We need the pinion for the servo motor that rolls a robot's forearm. Take the motor's mounting face as datum. Its hollow shaft end is 15 mm across, stands 12 mm proud of the face and has a smooth hole 8 mm across and 16 mm deep. The pinion is set in the bare rotor before the motor is built.

It drives a wheel of module 0.8 with 116 teeth, profile shift -0.3, whose 8 mm face lies 17 to 25 mm from the datum. The shafts are 52 mm apart. The first stage must give about 8.3:1.

The motor delivers 1.3 N m, 3.9 N m at peak, in both directions and at up to 4,500 rpm. The gears run in oil. Quantity: 1,500 a year.

A ratio of 8.3 on 116 teeth means 14 teeth, and 0.8 × (14 + 116) / 2 gives the 52 mm. An unshifted pinion of 14 teeth would be undercut. A shift of +0.3 prevents that and matches the wheel.

The teeth are 10 mm wide, 1 mm more than the wheel at each end, so small errors along the shaft don't matter. The peak tooth force is 3.9 / 0.0056 = 700 N. I turn the pinion from 16MnCr5, hob and carburise it, and grind only the shank.

A key would not fit an 8 mm hole well, so the shank is a shrink fit: 8.016 mm across and 15 mm long. I reckon on some 147 MPa of pressure, which at a friction of 0.12 holds about 25 N m, six times the peak. The 9.5 mm neck is thinner than the 9.68 mm tooth root, so the hob runs out freely.

The part in build123d (millimetres):

```python
"""Motor 4 pinion."""

import math
from collections import namedtuple
from build123d import *

def polar(r, angle, about=(0, 0)):
    return about[0] + r * math.cos(math.radians(angle)), about[1] + r * math.sin(math.radians(angle))


def circle_of(d, count, first=0, about=(0, 0)):
    return [polar(d / 2, first + 360 * k / count, about) for k in range(count)]


def three_groups(d, count, step, first, about=(0, 0)):
    """Screws in three groups, between the three cranks of a reducer."""
    return [polar(d / 2, first + 120 * g + step * (k - (count - 1) / 2), about) for g in range(3) for k in range(count)]


def box(u0, v0, u1, v1):
    return [(u0, v0), (u1, v0), (u1, v1), (u0, v1)]


LEAD_IN = 0.5
SHRINK_FIT = 0.002  # interference of a motor pinion, as a share of its shank
Stage = namedtuple("Stage", "module pinion wheel shift backlash", defaults=[0.05])
STAGE_1 = Stage(2, 30, 114, 0)
STAGE_4A = Stage(0.8, 14, 116, 0.3, 0.02)
STAGE_5 = Stage(1, 26, 104, 0, 0.02)
STAGE_6 = Stage(1, 32, 96, 0, 0.02)
Reducer = namedtuple("Reducer", "rim body carrier bore case flange discs gears stage pins pin_circle pin throw eye crank_angle case_screws case_m output_screws output_m")
REDUCER_2 = Reducer(rim=240, body=200, carrier=176, bore=0, case=(10, 80), flange=(45, 70), discs=(31, 46), gears=(82, 94), stage=Stage(1.5, 15, 45, 0.3), pins=40, pin_circle=182, pin=7,
                    throw=1.5, eye=36, crank_angle=90, case_screws=circle_of(222, 16, 11.25), case_m=8, output_screws=three_groups(150, 5, 15, 90), output_m=10)
REDUCER_3 = Reducer(rim=176, body=140, carrier=118, bore=0, case=(8, 52), flange=(22, 36), discs=(22, 32), gears=(54, 62), stage=Stage(1, 15, 45, 0.3), pins=40, pin_circle=126, pin=5,
                    throw=1, eye=24, crank_angle=30, case_screws=circle_of(160, 18, 10), case_m=6, output_screws=three_groups(92, 4, 19, 30), output_m=8)
Motor = namedtuple("Motor", "square flange body length pilot screw_circle m shaft bearing seal nose socket socket_depth rotor stack brake plugs")
LARGE_MOTOR = Motor(square=128, flange=14, body=114, length=292, pilot=110, screw_circle=145, m=8, shaft=30, bearing=(55, 13), seal=(42, 6), nose=36, socket=16, socket_depth=30, rotor=62, stack=(45, 160), brake=(190, 230), plugs=26)
ELBOW_MOTOR = Motor(square=100, flange=12, body=90, length=200, pilot=80, screw_circle=115, m=6, shaft=20, bearing=(42, 12), seal=(30, 5), nose=14, socket=11, socket_depth=22, rotor=48, stack=(30, 102), brake=(126, 154), plugs=24)
WRIST_MOTOR = Motor(square=60, flange=8, body=56, length=160, pilot=50, screw_circle=70, m=4, shaft=15, bearing=(28, 7), seal=(24, 5), nose=12, socket=8, socket_depth=16, rotor=28, stack=(24, 84), brake=(100, 120), plugs=24)
LONG_WRIST_MOTOR = WRIST_MOTOR._replace(nose=40)  # motor 5: its shaft reaches up to the pinion
Turned = namedtuple("Turned", "start outside inside teeth grooves keys keyway ground head", defaults=((), None, (), (), None, (), ()))


def pinion_teeth(stage, start, end):
    return stage.module, stage.pinion, stage.shift, stage.backlash, start, end


def tip(teeth):
    """The step of a gear blank that carries the teeth."""
    module, count, shift, *_, end = teeth
    return module * (count + 2 + 2 * shift), end


def motor_pinion(motor, stage, neck, start, end):
    """A pinion whose chilled shank is shrunk into the warmed shaft of the bare rotor; levels run from the motor's flange into the gearbox."""
    teeth, shank = pinion_teeth(stage, start, end), round(motor.socket * (1 + SHRINK_FIT), 3)
    return Turned(motor.nose - motor.socket_depth + 1, [(shank, motor.nose), (neck, start), tip(teeth)], teeth=teeth, ground=[shank])


MOTOR_PINIONS = [motor_pinion(LARGE_MOTOR, STAGE_1, 26, 47, 67), motor_pinion(LARGE_MOTOR, REDUCER_2.stage, 19, 67, 81), motor_pinion(ELBOW_MOTOR, REDUCER_3.stage, 13, 25, 35),
                 motor_pinion(WRIST_MOTOR, STAGE_4A, 9.5, 16, 26), motor_pinion(LONG_WRIST_MOTOR, STAGE_5, 13, 45, 56), motor_pinion(WRIST_MOTOR, STAGE_6, 13, 29, 41)]


def across(axis, level):
    """The sketch plane across an axis: (y, z) across X, (x, z) across Y, (x, y) across Z."""
    return {"X": Plane.YZ.offset(level), "Y": Plane.XZ.offset(-level), "Z": Plane.XY.offset(level)}[axis]


def spot(axis, at, level, way=1):
    """A place whose z points along the axis (way 1) or against it."""
    plane = across(axis, level)
    return Location(Plane(plane.from_local_coords(at), plane.x_dir, getattr(Axis, axis).direction * way))


def outline(points, radius=0):
    """A polygon with round corners: one radius, a list of them, or a third number in a point."""
    radii = radius if isinstance(radius, list) else [p[2] if len(p) > 2 else radius for p in points]
    corners, edges = [], []
    for k, r in enumerate(radii):
        before, here, after = (Vector(*points[(k + i) % len(points)][:2]) for i in (-1, 0, 1))
        a, b = (before - here).normalized(), (after - here).normalized()
        half = math.radians(a.get_angle(b)) / 2
        corners.append((here + a * (r / math.tan(half)), here + (a + b).normalized() * (r / math.sin(half) - r), here + b * (r / math.tan(half))) if r else (here,))
    for corner, following in zip(corners, corners[1:] + corners[:1]):
        if len(corner) > 1:
            edges.append(Edge.make_three_point_arc(*corner))
        edges.append(Edge.make_line(corner[-1], following[0]))
    return Face(Wire(edges))


def winding(points):
    return math.copysign(1, sum(a[0] * b[1] - b[0] * a[1] for a, b in zip(points, points[1:] + points[:1])))


def slab(axis, face, start, end, mode=Mode.ADD):
    extrude(across(axis, start) * face, end - start, dir=getattr(Axis, axis).direction, mode=mode)


def turned(profile, axis="Z", at=(0, 0), mode=Mode.ADD):
    """Revolves (radius, level) points about an axis."""
    place = spot(axis, at, 0)
    revolve(place * (Plane.XZ * outline(profile)), place.z_axis, mode=mode)


def chamfered(profile, size=LEAD_IN):
    """A turned profile with a lead-in on each square outside corner."""
    out = []
    for before, here, after in zip(profile[-1:] + profile, profile, profile[1:] + profile[:1]):
        a, b = Vector(*before) - Vector(*here), Vector(*after) - Vector(*here)
        if here[0] and abs(a.dot(b)) < 1e-6 and b.cross(a).Z * winding(profile) > 0 and min(a.length, b.length) > 2.2 * size:
            out += [tuple(Vector(*here) + v.normalized() * size)[:2] for v in (a, b)]
        else:
            out.append(here)
    return out


def stepped(start, outside, inside=(), head=()):
    """The profile of a shaft or hub from its steps, each (diameter, level at which it ends)."""
    def side(steps):
        levels = [start] + [end for _, end in steps]
        return [(d / 2, z) for (d, end), begin in zip(steps, levels) for z in (begin, end)]
    profile = side(outside) + list(head) + side(inside or [(0, outside[-1][1])])[::-1]
    profile = [p for k, p in enumerate(profile) if p != profile[k - 1]]
    return chamfered(profile)


def involute(module, count, shift, backlash):
    """Radius and half the tooth's angle, at six places from the root to the tip."""
    pressure, pitch = math.radians(20), module * count / 2
    base, root, top = pitch * math.cos(pressure), pitch + module * (shift - 1.25), pitch + module * (shift + 1)
    roll = lambda r: math.sqrt(max((r / base) ** 2 - 1, 0))
    half = (module * (math.pi / 2 + 2 * shift * math.tan(pressure)) - backlash) / (2 * pitch) + math.tan(pressure) - pressure
    radii = [base * math.hypot(1, roll(root) + (roll(top) - roll(root)) * k / 4) for k in range(5)]
    return [(r, math.degrees(half - roll(r) + math.atan(roll(r)))) for r in [root] + radii]


def toothed(flank_points, count):
    """The outline of a gear, with a tooth on +x; each flank is one arc on large wheels and two on small ones."""
    edges, (root, root_half) = [], flank_points[0]
    for k in range(count):
        angle = 360 * k / count
        rising, falling = ([polar(r, angle + side * half) for r, half in flank_points] for side in (-1, 1))
        for side in (rising, falling):
            edges += [Edge.make_three_point_arc(*arc) for arc in ([side[1::2]] if count >= 40 else [side[1:4], side[3:]])]
            edges += [Edge.make_line(*side[:2])] if math.dist(*side[:2]) > 1e-6 else []
        edges.append(Edge.make_three_point_arc(rising[-1], polar(flank_points[-1][0], angle), falling[-1]))
        edges.append(Edge.make_three_point_arc(falling[0], polar(root, angle + 180 / count), polar(root, angle + 360 / count - root_half)))
    return Face(Wire(edges))


def gear_outline(module, count, shift, backlash):
    return toothed(involute(module, count, shift, backlash), count)


def profile_of(piece):
    """The turned profile; the ends of teeth stay square."""
    profile = stepped(piece.start, piece.outside, piece.inside, piece.head)
    if piece.teeth:
        r = tip(piece.teeth)[0] / 2
        profile = [(r if abs(x - r + LEAD_IN) < 1e-6 else x, z) for x, z in profile if abs(x - r) > 1e-6]
    return profile


def key_floor(piece, key, level):
    return next(d for d, end in piece.outside if end > level) / 2 - key.shaft


piece = MOTOR_PINIONS[3]

end = piece.outside[-1][1]
with BuildPart() as part:
    turned(profile_of(piece))
    for root, low, high in piece.grooves:
        turned(box(root / 2, low, root, high), mode=Mode.SUBTRACT)
    for key, level in piece.keys:
        floor = key_floor(piece, key, level)
        with BuildSketch(across("X", floor)):
            with Locations((0, level)):
                SlotOverall(key.length, key.width, rotation=90)
        extrude(amount=key.shaft + 1, mode=Mode.SUBTRACT)
    if piece.keyway:
        half = piece.keyway.width / 2
        slab("Z", outline(box(0, -half, piece.inside[0][0] / 2 + piece.keyway.hub, half)), piece.start, end, Mode.SUBTRACT)
    if piece.teeth:
        gaps = Face(Wire.make_circle(tip(piece.teeth)[0]), [gear_outline(*piece.teeth[:4]).outer_wire()])
        slab("Z", gaps, *piece.teeth[4:], Mode.SUBTRACT)

result = part.part
```
